Design the bracket that holds the rear stop bolt of a slide. Datum: x from the body's centreline, bracket side negative; y rearward from the middle of the bracket's seat; z from the base.

The seat is a flat at x -30, 20 mm long and 1 mm deep in the body's side, up to z 25.5. A groove interrupts it from z 10.8 to 19. It has M3 threads at y ±7.75, z 6.2, a slip hole for a 3 mm dowel at y 4, z 21.4, and a plugged port at y 0, z 6.7, whose 8 mm head stands 3.3 mm high.

The M10 × 1 bolt lies at x -40, z 29. Its face stands at y -3, and a thin nut locks it behind. It takes 242 N steadily and about 850 N in a blow toward the rear. A moving block passes in front, above z 22.5. Stay below the work face at z 38. One per slide, 5,000 a year.

The blow lands 10 mm outside the seat and high above the screws. I mill an L from 7075-T6, which is strong for its mass, and anodise it.

The arm is 14.5 mm thick along the travel and threaded right through, ending 0.5 mm behind the bolt's face. At the foot the blow bends it with 850 × 16.5 = 14 N·m; a section 17 mm wide sees 24 MPa. The foot runs forward under the block, with its top at z 12.5, so the bracket is 24 mm long.

A tongue 19.94 mm long enters the seat and takes the thrust on its end. The screws then hold the outward turn: 850 × 10 / 17.7 = 480 N in the farther M3. The bolt pushes above the seat, so a pressed dowel higher up shares the thrust. A 9 mm pocket, 4 mm deep, clears the port plug.

The bracket spans z 0.5 to 37, clear of the mounting surface and the work.

The model, in FreeCAD:

```python
"""Rear bracket."""

import math
import FreeCAD as App
import Part
from FreeCAD import Vector

SIDES = (1, -1)
LEAD_IN = 0.3
EDGE_BREAK = 0.2
CLEARANCE = {2: 2.4, 3: 3.4, 4: 4.5, 5: 5.5}
DRILL_POINT = 140
SEAT_X, SEAT_LENGTH = 30, 20  # bracket seats
SEAT_SCREW = 3
SEAT_SCREW_PITCH = 15.5
SEAT_SCREW_Z = 6.2
SEAT_DOWEL_OFFSET, SEAT_DOWEL_Z = 4, 21.4
PORT_Z = 6.7
DOWEL_PRESS = 2.98
DOWEL_HOLE_DEPTH = 6
BOLT = 10
BOLT_X = -40
BOLT_Z = 29
BRACKET_LENGTH, BRACKET_OUTER_X, BRACKET_INNER_X = 24, -49, -32
BRACKET_BOTTOM, BRACKET_TOP, FOOT_TOP = 0.5, 37, 12.5
ARM_THICKNESS, ARM_ROOT = 14.5, 1
ARM_FACE = ARM_THICKNESS - BRACKET_LENGTH / 2  # from the seat's middle toward the block
TONGUE = SEAT_LENGTH - 0.06
BRACKET_BORE = 6.5
BRACKET_BORE_DEPTH = 5.5
PLUG_POCKET, PLUG_POCKET_DEPTH = 9, 4  # over the plug in the port beneath
RIGHT = (1, 0, 0)
LEFT = (-1, 0, 0)


def facing(point, way):
    """A place whose z axis points that way."""
    return App.Placement(Vector(*point), App.Rotation(Vector(0, 0, 1), Vector(*way)))


def outline(corners):
    """A face through corners (x, y, z)."""
    points = [Vector(*corner) for corner in corners]
    return Part.Face(Part.makePolygon(points + points[:1]))


def point_of(d):
    return d / 2 / math.tan(math.radians(DRILL_POINT / 2))


def drilled(place, d, depth, lead=EDGE_BREAK, flat=False):
    """The room of a hole that goes down from z = 0 of its place, with a chamfered mouth."""
    room = Part.makeCylinder(d / 2, depth - lead, Vector(0, 0, -depth))
    room = room.fuse(Part.makeCone(d / 2, d / 2 + lead, lead, Vector(0, 0, -lead)))
    if not flat:
        tip = point_of(d)
        room = room.fuse(Part.makeCone(0, d / 2, tip, Vector(0, 0, -depth - tip)))
    return room.transformed(place.toMatrix())


def seat_screws(y):
    return [y + s * SEAT_SCREW_PITCH / 2 for s in SIDES]


toward = -1

end, face, thickness = toward * BRACKET_LENGTH / 2, toward * ARM_FACE, -SEAT_X - BRACKET_OUTER_X
section = [(-end, BRACKET_BOTTOM), (end, BRACKET_BOTTOM), (end, FOOT_TOP), (face, FOOT_TOP), (face, BRACKET_TOP), (-end, BRACKET_TOP)]
piece = outline([(BRACKET_OUTER_X, y, z) for y, z in section]).extrude(Vector(thickness, 0, 0))
root = [e for e in piece.Edges
        if all(abs(v.Y - face) < 1e-6 and abs(v.Z - FOOT_TOP) < 1e-6 for v in e.Vertexes)]
piece = piece.makeFillet(ARM_ROOT, root)

# the tongue, with its lead-in, takes the blow
for e in SIDES:
    side = outline([
        (BRACKET_INNER_X, e * TONGUE / 2, 0),
        (-SEAT_X - LEAD_IN, e * TONGUE / 2, 0),
        (-SEAT_X, e * (TONGUE / 2 - LEAD_IN), 0),
        (-SEAT_X, e * BRACKET_LENGTH / 2, 0),
        (BRACKET_INNER_X, e * BRACKET_LENGTH / 2, 0),
    ])
    piece = piece.cut(side.extrude(Vector(0, 0, BRACKET_TOP)))

# the bolt's hole goes through the arm, chamfered at both mouths
piece = piece.cut(drilled(facing((BOLT_X, -end, BOLT_Z), (0, -toward, 0)), BOLT, ARM_THICKNESS, LEAD_IN, flat=True))
piece = piece.cut(Part.makeCone(BOLT / 2 + LEAD_IN, BOLT / 2, LEAD_IN, Vector(BOLT_X, face, BOLT_Z), Vector(0, -toward, 0)))

for y in seat_screws(0):
    mouth = (BRACKET_OUTER_X, y, SEAT_SCREW_Z)
    piece = piece.cut(Part.makeCylinder(CLEARANCE[SEAT_SCREW] / 2, thickness, Vector(*mouth), Vector(*RIGHT)))
    piece = piece.cut(drilled(facing(mouth, LEFT), BRACKET_BORE, BRACKET_BORE_DEPTH, flat=True))

piece = piece.cut(drilled(facing((-SEAT_X, 0, PORT_Z), RIGHT), PLUG_POCKET, PLUG_POCKET_DEPTH, LEAD_IN, flat=True))
piece = piece.cut(drilled(facing((-SEAT_X, -toward * SEAT_DOWEL_OFFSET, SEAT_DOWEL_Z), RIGHT), DOWEL_PRESS, DOWEL_HOLE_DEPTH, LEAD_IN))

result = piece.removeSplitter()
Part.show(result)
```
